- The face to which a robot's users bolt their tools, often and not always gently.
- Tool side: ISO 9409-1-40-4-M6, that is 50 mm rim, 25 mm recess, four M6 on a 40 mm circle and a 6 mm dowel hole.
- Back: the output of a strain wave reducer, 42.8 mm across, 14 mm behind the tool face. It has a 10 mm pilot bore 4 mm deep, six M4 threads on a 17 mm circle, and two 4 mm dowel holes 16 mm either side of the axis, in line with two opposite threads.
- Screws can only be reached from the tool side, and nothing may stand in the recess's way.
- A 3 mm gauge blade at the rim must find the zero position.
- Torque 33 N·m peak, both ways. Splashes.
- Yearly need: 1,000.

Threads that are used often and roughly want steel, so this is 42CrMo4, turned, then blackened and oiled. Blackening alone hardly stops rust: the oil in it keeps the splashes off, so the flange is oiled again whenever a tool is changed. The M6 threads run through the full 14 mm. Right behind them stands the reducer's output: a screw that reaches in further bottoms on it, leaves the tool loose and pushes the flange off its seat. So the robot's manual must limit tool screws to 12 mm of reach into the flange.

The M4 screws to the reducer sit inside the 25 mm recess. On their 17 mm circle the 7.5 mm counterbores just fit within it. They are 4 mm deep, so the heads end level with the recess floor and a tool's spigot clears them. That leaves 5 mm of metal under each head.

Two dowels take the torque, as the small screw circle grips poorly: 33/0.032 = 1,030 N each, 82 MPa in shear. Their holes are held to 0.015 mm so that both bear. A 3 mm long pilot centres the flange.

A 3 mm wide notch in the rim, 8 mm deep from the tool face, takes the gauge blade.

The model, in build123d:

```python
"""Tool flange."""

import math
from collections import namedtuple
from build123d import *

FLANGE_Z = 100
LEAD = 0.5  # lead-in chamfer of seats and shaft ends
PLAY = 0.04  # a slip fit, taken off the shaft
PITCH = {2.5: 0.45, 3: 0.5, 4: 0.7, 5: 0.8, 6: 1, 8: 1.25, 10: 1.5, 12: 1, 16: 2}
CLEAR = {2.5: 2.7, 3: 3.4, 4: 4.5, 5: 5.5, 6: 6.6, 8: 9, 10: 11, 16: 18}
NOTCH_W = 3  # a notch on each side of every joint: at zero a gauge blade enters both
WAYS = {"+X": (1, 0, 0), "-X": (-1, 0, 0), "+Y": (0, 1, 0), "-Y": (0, -1, 0), "+Z": (0, 0, 1), "-Z": (0, 0, -1)}


def plane(way, point=(0, 0, 0)):
    """The plane through a point that looks along a way."""
    return Plane(origin=point, x_dir=(0, 1, 0) if "X" in way else (1, 0, 0), z_dir=WAYS[way])


def at(way, point=(0, 0, 0), turn=0):
    return plane(way, point).location * Rot(0, 0, turn)


def polar(radius, angle):
    return radius * math.cos(math.radians(angle)), radius * math.sin(math.radians(angle))


def evenly(count):
    return [(k + 0.5) * 360 / count for k in range(count)]


def spots(way, centre, points):
    return [tuple(plane(way, centre).from_local_coords(p)) for p in points]


def circle_of(way, centre, diameter, angles):
    return spots(way, centre, [polar(diameter / 2, a) for a in angles])


def tip(gear):
    return gear.module * (gear.teeth / 2 + 1 + gear.shift)


def root(gear):
    return tip(gear) - 2.25 * gear.module


Cut = namedtuple("Cut", "kind way spots d depth above through size", defaults=(0, False, None))


def slot(way, centre, length, width, depth, upright=False):
    return Cut("slot", way, [centre], width, depth, size=(width, length) if upright else (length, width))


def recess(way, where, d, depth, above=0):
    return Cut("recess", way, where, d, depth, above)


def drilled(way, where, d, depth, above=0, through=True):
    return Cut("drill", way, where, d, depth, above, through)


def tapped(way, where, size, depth, through=False):
    return Cut("tap", way, where, size, depth, 0, through)


def reamed(way, where, d, depth, through=False):
    return Cut("ream", way, where, d, depth, 0, through)


def zero_notch(way, centre, length, depth=2, upright=False):
    return slot(way, centre, length, NOTCH_W, depth, upright)


def pilot_hole(cut):
    """Diameter and full depth of the hole that is drilled for a feature."""
    if cut.kind == "tap":
        return round((cut.d - PITCH[cut.d]) * 20) / 20, cut.depth + 3 * PITCH[cut.d] * (not cut.through)
    if cut.kind == "ream":
        return round(cut.d - 0.2, 1), cut.depth + 1.5 * (not cut.through)
    return cut.d, cut.depth


def turned(profile):
    """The solid of an outline of (radius, z) about Z."""
    with BuildPart() as part:
        with BuildSketch(Plane.XZ):
            Polygon(*[p for p, q in zip(profile, profile[1:] + profile[:1]) if p != q], align=None)
        revolve(axis=Axis.Z)
    return part.part


def room_of(cut):
    """What a feature takes away, about its own origin."""
    r = cut.d / 2
    if cut.size:
        with BuildPart() as part:
            with BuildSketch(Plane.XY.offset(-cut.depth)):
                if cut.kind == "slot":
                    SlotOverall(max(cut.size), cut.d, rotation=90 * (cut.size[1] > cut.size[0]))
                else:
                    RectangleRounded(*cut.size, r)
            extrude(amount=cut.depth + cut.above)
        return part.part
    wall = [(r, cut.above), (r, -cut.depth)]
    if cut.kind in ("seat", "ream"):
        wall = [(r + LEAD, cut.above), (r + LEAD, 0), (r, -LEAD), (r, -cut.depth)]
    floor = [(0, -cut.depth)]
    if cut.kind in ("drill", "tap", "ream") and not cut.through:
        d, depth = pilot_hole(cut)
        floor = [(d / 2, -cut.depth), (d / 2, -depth), (0, -depth - d / 2 * math.tan(math.radians(20)))]
    return turned([(0, cut.above), *wall, *floor])


def places(cut, lift=0):
    return [at(cut.way, spot) * Pos(0, 0, lift) for spot in cut.spots]


def machine(cuts):
    """Takes a table of features out of the part that is being built."""
    for cut in cuts.values():
        room = room_of(cut)
        add([place * room for place in places(cut)], mode=Mode.SUBTRACT)


def block(x, y, z):
    return Solid.make_box(x[1] - x[0], y[1] - y[0], z[1] - z[0], Plane(origin=(x[0], y[0], z[0])))


def stepped(start, outside, inside=(), lead=LEAD):
    """The outline of a turned piece: (diameter, end) steps along Z outside and inside, with a lead-in at both ends."""

    def side(steps, sign):
        ends = [start] + [z for _, z in steps]
        points = [(d / 2, z) for (d, _), a, b in zip(steps, ends, ends[1:]) for z in (a, b)]
        (r0, z0), (r1, z1) = points[0], points[-1]
        first = [(r0 - sign * lead, z0), (r0, z0 + lead)] if r0 else [(0, z0)]
        last = [(r1, z1 - lead), (r1 - sign * lead, z1)] if r1 else [(0, z1)]
        return first + points[1:-1] + last

    return side(outside, 1) + side(inside or [(0, outside[-1][1])], -1)[::-1]


def flank(gear, teeth=None):
    """(radius, half angle) up one involute flank of 20 degrees."""
    gear = gear._replace(teeth=teeth or gear.teeth)
    pressure = math.radians(20)
    pitch = gear.module * gear.teeth / 2
    base = pitch * math.cos(pressure)
    half = (gear.module * (math.pi / 2 + 2 * gear.shift * math.tan(pressure)) - gear.backlash / 2) / (2 * pitch) + math.tan(pressure) - pressure
    low = max(base, root(gear))
    radii = [low + (tip(gear) - low) * f for f in (0, 0.15, 0.4, 0.7, 1)]
    return [(r, math.degrees(half - math.tan(a := math.acos(base / r)) + a)) for r in radii]


def toothed(gear):
    """The face of a spur gear with a tooth on +X."""
    side, step, edges = flank(gear), 360 / gear.teeth, []
    foot, crest = side[0][1], side[-1][1]
    for k in range(gear.teeth):
        a = k * step
        for hand in (-1, 1):
            edges.append(Edge.make_three_point_arc(*[polar(r, a + hand * h) for r, h in side[::2]]))
            if side[0][0] > root(gear):
                edges.append(Edge.make_line(polar(root(gear), a + hand * foot), polar(side[0][0], a + hand * foot)))
        edges.append(Edge.make_three_point_arc(*[polar(tip(gear), a + h) for h in (-crest, 0, crest)]))
        edges.append(Edge.make_three_point_arc(*[polar(root(gear), a + h) for h in (foot, step / 2, step - foot)]))
    return Face(Wire(edges))


def gear_piece(profile, rims, cuts=None, keyway=None):
    """A turned blank with hobbed rims (gear, z), its features, and a DIN 6885 keyway (width, reach) on +X."""
    with BuildPart() as part:
        add(turned([(r + 1 if any(abs(r - tip(g)) < 1e-6 for g, _ in rims) else r, z) for r, z in profile]))
        for gear, z in rims:
            with BuildSketch(Plane.XY.offset(z)):
                Circle(tip(gear) + 2)
                add(toothed(gear), mode=Mode.SUBTRACT)
            extrude(amount=gear.width, mode=Mode.SUBTRACT)
        machine(cuts or {})
        if keyway:
            heights = [z for _, z in profile]
            add(block((0, keyway[1]), (-keyway[0] / 2, keyway[0] / 2), (min(heights), max(heights))), mode=Mode.SUBTRACT)
    return part.part


HEAD_FRONT = 56
WAVE_L = 30
Turning = namedtuple("Turning", "profile rims cuts keyway", defaults=((), {}, None))
FLANGE_D, FLANGE_CIRCLE, FLANGE_RECESS = 50, 40, 25
FLANGE_T = FLANGE_Z - HEAD_FRONT - WAVE_L
WAVE_OUT_CIRCLE, WAVE_OUT_PILOT = 17, 10
WAVE_DOWELS = [(0, -16), (0, 16)]  # two dowels carry the torque from the reducer into the flange
TOOL_FLANGE = Turning(
    stepped(-FLANGE_T - 3, [(WAVE_OUT_PILOT - PLAY, -FLANGE_T), (FLANGE_D, 0)], [(0, -5), (FLANGE_RECESS, 0)]),
    cuts={"counterbores": recess("+Z", circle_of("+Z", (0, 0, -5), WAVE_OUT_CIRCLE, evenly(6)), 7.5, 4),
          "screw holes": drilled("+Z", circle_of("+Z", (0, 0, -9), WAVE_OUT_CIRCLE, evenly(6)), CLEAR[4], FLANGE_T - 9),
          "tool threads": tapped("+Z", circle_of("+Z", (0, 0, 0), FLANGE_CIRCLE, evenly(4)), 6, FLANGE_T, through=True),
          "dowel hole": reamed("+Z", [(FLANGE_CIRCLE / 2, 0, 0)], 6, 6),
          "zero notch": zero_notch("+Z", (0, -FLANGE_D / 2 - 1, 0), 8, 8, upright=True),
          "reducer dowels": reamed("-Z", spots("+Z", (0, 0, -FLANGE_T), WAVE_DOWELS), 4, 5)})

result = gear_piece(*TOOL_FLANGE)
```
